The deck joins a track-mounted welding arm and its equipment to six guide carriers. Datum: arm axis x = y = 0, top face.
- Skirts 12 × 125 welded along y ±338; apron on front edge x −185, M5 at y −230/−50, 10 down.
- Arm riser, foot 260 × 330: M12 (±90, ±147).
- Carriers below, faces 100 × 36, x −20/910/2030, y ±213: M10 at x ±30.
- Drive plate below, 230 × 150, centred (505, 170): M10 (±96, ±50), adjustable 1.5; gearbox passes up, 120 square at its flange and 130 square at its motor end.
- Lubricator (335, 177), wheel 55: M6 at y ±42.
- Switch lead: 35 bush (400, −222); M6 (335/355, −222).
- Mast M10 (1353/1447, 198/292).
- M8: cabinet (638/1262, −258/22); cooler (633/1297, 118/298).
- M6: drum pan (1520/1970, −260/190); junction box (−135/140, −254); duct (231/446, −87); chain (−152, 15/95).
- Cooler and pan sit flat, over carrier screws.
- Load 850 kg, including a 260 kg drum at x 1745.

The drum stands between carriers 1,120 mm apart. A 20 mm plate alone would sag up to 2,550 × 1,120³ / (48 × 210,000 × 451,000) = 0.8 mm. With the skirts welded on, the section is about 25 times stiffer and the sag along the deck drops to 0.03 mm. Across it, between the skirts, the plate still bends alone: a strip as wide as the 510 mm drum sags up to 2,550 × 676³ / (48 × 210,000 × 340,000) = 0.23 mm, which a drum can stand on. So the deck is a plain laser-cut S235 plate, 2,270 × 676 × 20, thick enough to thread for everything that stands on it.

Welding the skirts warps the plate. The seats for carriers, drive plate and riser are therefore milled afterwards, 1.5 mm deep, which makes them flat without machining the whole deck.

The carrier screws are sunk 11 mm, so the cooler and the drum pan can stand over them. The four drive holes are 13.5 mm for M10 and let the pinion move 1.75 mm each way. The 150 mm window leaves 15 mm all round the gearbox's flange, and 10 mm round its motor end as it is passed up. A 58 mm hole lets the lubricator's wheel through.

The model, in FreeCAD:

```python
"""Deck. x and y run from the arm's axis; z = 0 is the underside, so the top face is z = 20. DECK_TOP and the screws' heights are counted from the floor, and DECK_AT brings them to the deck."""

import math
import FreeCAD as App
import Part
from FreeCAD import Vector

X, Z = Vector(1, 0, 0), Vector(0, 0, 1)
METRIC = {3: (0.5, 3.4, 5.5, 2.5), 4: (0.7, 4.5, 7, 3), 5: (0.8, 5.5, 8.5, 4), 6: (1, 6.6, 10, 5), 8: (1.25, 9, 13, 6),
          10: (1.5, 11, 16, 8), 12: (1.75, 13.5, 18, 10), 16: (2, 18, 24, 14), 20: (2.5, 22, 30, 17)}
WASHERS = {4: (4.3, 9, 0.8), 6: (6.4, 12, 1.6), 8: (8.4, 16, 1.6), 10: (10.5, 20, 2)}  # ISO 7089: bore, outside, thickness
SHEET = 2


class Bolts:
    """Like screws: where the heads bear, the way they face, thread, length, and what they pass before the thread."""

    def __init__(self, points, way, m, length, grip):
        self.points = points
        self.way = way
        self.m = m
        self.length = length
        self.grip = grip


class Gear:
    def __init__(self, module, teeth):
        self.module = module
        self.teeth = teeth


def grid(xs, ys, zs):
    return [Vector(x, y, z) for x in xs for y in ys for z in zs]


RACK_LINE = 202
RACK_PITCH = 20 / 3
TRACK_PINION, OILER_WHEEL = Gear(RACK_PITCH / math.pi, 30), Gear(RACK_PITCH / math.pi, 24)
CHAIN_Y = 55
CHAIN_BRACKET = 4
CHAIN_MOVING_X = -132
CHAIN_SCREWS_Y = (CHAIN_Y - 40, CHAIN_Y + 40)
DECK_X0, DECK_X1, DECK_HALF, DECK_TOP, DECK_T = -185, 2085, 338, 340, 20
DECK_LOW = DECK_TOP - DECK_T
DECK_PAD = 1.5  # the seats of carriers, drive and riser are milled so deep once the skirts are welded on
PAD_TOP = DECK_TOP - DECK_PAD
BLOCKS_X = (-20, 910, 2030)
CARRIER_L = 100
CARRIER_IN = 195
CARRIER_POST = 36
DRIVE_X, DRIVE_Y = 505, RACK_LINE - TRACK_PINION.module * TRACK_PINION.teeth / 2  # behind the arm's base
DRIVE_PLATE_L = 230
DRIVE_PLATE_W = 150
DRIVE_WINDOW = 150
OILER = Vector(335, RACK_LINE - OILER_WHEEL.module * OILER_WHEEL.teeth / 2, DECK_TOP)
SWITCH = Vector(400, -222, 234)
BRACKET_T = 3
RISER = 250
RISER_T = 20
RISER_FOOT_W = 336
JUNCTION_L = 375
JUNCTION_D = 163
JUNCTION = Vector(DECK_X0, 3 - DECK_HALF, DECK_TOP)
DUCT_L = 295
DUCT_D = 235
DUCT_TAB = 22
DUCT = JUNCTION + Vector(JUNCTION_L + 1, 0, 0)
CAB_W = 680
CAB_D = 400
CAB_LEG = 60
CAB_SKID = 50
DOOR_D = 20
CABINET = Vector(610, DOOR_D - DECK_HALF, DECK_TOP + CAB_LEG)
WELDER_L = 640
WELDER = Vector(645, 208, DECK_TOP)
DRUM = Vector(1745, -35, DECK_TOP)
MAST_FOOT_T = 12
MAST = Vector(1400, 245, DECK_TOP)
CARRIER_BOLTS = Bolts(grid([x + d for x in BLOCKS_X for d in (-30, 30)], [s * (CARRIER_IN + CARRIER_POST / 2) for s in (-1, 1)], [DECK_TOP - 11]), Z, 10, 25, DECK_T - DECK_PAD - 11)
DRIVE_PLATE_BOLTS = Bolts(grid([DRIVE_X - 96, DRIVE_X + 96], [DRIVE_Y - 50, DRIVE_Y + 50], [DECK_TOP + WASHERS[10][2]]), Z, 10, 35, DECK_T - DECK_PAD + WASHERS[10][2])
RISER_BOLTS = Bolts(grid([-90, 90], [-147, 147], [PAD_TOP + RISER_T]), Z, 12, 40, RISER_T)
APRON_BOLTS = Bolts(grid([DECK_X0 - SHEET], [-230, -50], [DECK_TOP - 10]), -X, 5, 12, SHEET)
JUNCTION_BOLTS = Bolts([JUNCTION + Vector(x, JUNCTION_D / 2, SHEET) for x in (50, JUNCTION_L - 50)], Z, 6, 12, SHEET)
DUCT_BOLTS = Bolts([DUCT + Vector(x, DUCT_D + DUCT_TAB / 2 + 2, SHEET) for x in (40, DUCT_L - 40)], Z, 6, 12, SHEET)
SKID_BOLTS = Bolts([CABINET + Vector(x, y, 3 - CAB_LEG) for x in (CAB_SKID / 2 + 3, CAB_W - CAB_SKID / 2 - 3) for y in (60, CAB_D - 60)], Z, 8, 16, 3)
COOLER_BOLTS = Bolts([WELDER + Vector(x, y, 5) for x in (-12, WELDER_L + 12) for y in (-90, 90)], Z, 8, 20, 5)
PAN_BOLTS = Bolts([DRUM + Vector(x, y, SHEET) for x in (-225, 225) for y in (-225, 225)], Z, 6, 12, SHEET)
MAST_BOLTS = Bolts([MAST + Vector(x, y, MAST_FOOT_T) for x in (-47, 47) for y in (-47, 47)], Z, 10, 30, MAST_FOOT_T)
OILER_BOLTS = Bolts([OILER + Vector(0, y, 6) for y in (-42, 42)], Z, 6, 20, 6)
SWITCH_BOLTS = Bolts(grid([SWITCH.x - 65, SWITCH.x - 45], [SWITCH.y], [DECK_LOW - BRACKET_T]), -Z, 6, 16, BRACKET_T)
CHAIN_BOLTS = Bolts(grid([CHAIN_MOVING_X - 20], CHAIN_SCREWS_Y, [DECK_TOP + CHAIN_BRACKET]), Z, 6, 16, CHAIN_BRACKET)


def inset(sides, by):
    """The sides (u0, u1, v0, v1, radius) moved inward."""
    u0, u1, v0, v1, r = sides
    return (u0 + by, u1 - by, v0 + by, v1 - by, r - by)


def prism(sides, start, end):
    """A rectangle (u0, u1, v0, v1, radius) with round corners, extruded between two heights."""
    u0, u1, v0, v1, r = sides
    box = Part.makeBox(u1 - u0, v1 - v0, end - start, Vector(u0, v0, start))
    upright = [e for e in box.Edges if e.BoundBox.ZLength > (end - start) / 2]
    return box.makeFillet(r, upright)


def rods(points, way, d, length):
    """Round bosses from each point along way."""
    return [Part.makeCylinder(d / 2, length, p, way) for p in points]


def holes(points, way, d, depth):
    """Holes into a face that looks along way."""
    return rods(points, -way, d, depth)


def taps(points, way, m, depth, blind=True):
    """Threads at the major diameter; under a blind one the tap drill runs two pitches on."""
    tools = holes(points, way, m, depth)
    if blind:
        tools += holes(points, way, m - METRIC[m][0], depth + 2 * METRIC[m][0])
    return tools


def within(bolts, at):
    """The screws' points as a piece that stands at that place sees them."""
    return [p - at for p in bolts.points]


def pass_holes(bolts, at, sink=0):
    """Clearance holes; sink: the depth of the counterbores."""
    points = within(bolts, at)
    tools = holes(points, bolts.way, METRIC[bolts.m][1], bolts.grip)
    if sink:
        tools += rods(points, bolts.way, math.ceil(METRIC[bolts.m][2] + 0.5), sink)
    return tools


def thread_depth(bolts):
    return bolts.length - bolts.grip + math.ceil(2 * METRIC[bolts.m][0])


def tapped_holes(bolts, at, through=0):
    """The threads that the screws run into; through: the thickness of a wall that they pass right through."""
    points = [p - bolts.way * bolts.grip for p in within(bolts, at)]
    return taps(points, bolts.way, bolts.m, through or thread_depth(bolts), blind=not through)


DECK_AT = Vector(0, 0, DECK_LOW)
DECK_THREADS = [RISER_BOLTS, JUNCTION_BOLTS, DUCT_BOLTS, SKID_BOLTS, COOLER_BOLTS, PAN_BOLTS, MAST_BOLTS, OILER_BOLTS, CHAIN_BOLTS, SWITCH_BOLTS]
RISER_FOOT = (-RISER / 2 - 5, RISER / 2 + 5, -RISER_FOOT_W / 2 + 3, RISER_FOOT_W / 2 - 3, 12)


def pad(x, y, length, width):
    """A milled seat for a face of that size."""
    return (x - length / 2 - 6, x + length / 2 + 6, y - width / 2 - 6, y + width / 2 + 6, 12)


LOW_PADS = [pad(x, s * (CARRIER_IN + CARRIER_POST / 2), CARRIER_L, CARRIER_POST) for x in BLOCKS_X for s in (-1, 1)] + [pad(DRIVE_X, DRIVE_Y, DRIVE_PLATE_L, DRIVE_PLATE_W)]
RISER_PAD = inset(RISER_FOOT, -3)


def deck_blank():
    blank = Part.makeBox(DECK_X1 - DECK_X0, 2 * DECK_HALF, DECK_T, Vector(DECK_X0, -DECK_HALF, 0))
    window = (DRIVE_X - DRIVE_WINDOW / 2, DRIVE_X + DRIVE_WINDOW / 2, DRIVE_Y - DRIVE_WINDOW / 2, DRIVE_Y + DRIVE_WINDOW / 2, 12)
    blank = blank.cut(prism(window, 0, DECK_T))
    blank = blank.cut(holes([Vector(OILER.x, OILER.y, DECK_T)], Z, 58, DECK_T))
    return blank.cut(holes([Vector(SWITCH.x, SWITCH.y, DECK_T)], Z, SKID_WAY, DECK_T))


SKID_WAY = 35

deck = deck_blank()
for sides in LOW_PADS:
    deck = deck.cut(prism(sides, 0, DECK_PAD))
deck = deck.cut(prism(RISER_PAD, DECK_T - DECK_PAD, DECK_T))
deck = deck.cut(holes(within(DRIVE_PLATE_BOLTS, DECK_AT), Z, 13.5, DRIVE_PLATE_BOLTS.grip))  # wide, so that the pinion can be set into the rack
deck = deck.cut(pass_holes(CARRIER_BOLTS, DECK_AT, sink=11))
for bolts in DECK_THREADS:
    deck = deck.cut(tapped_holes(bolts, DECK_AT, through=DECK_T))
deck = deck.cut(tapped_holes(APRON_BOLTS, DECK_AT))

result = deck.removeSplitter()
Part.show(result)
```
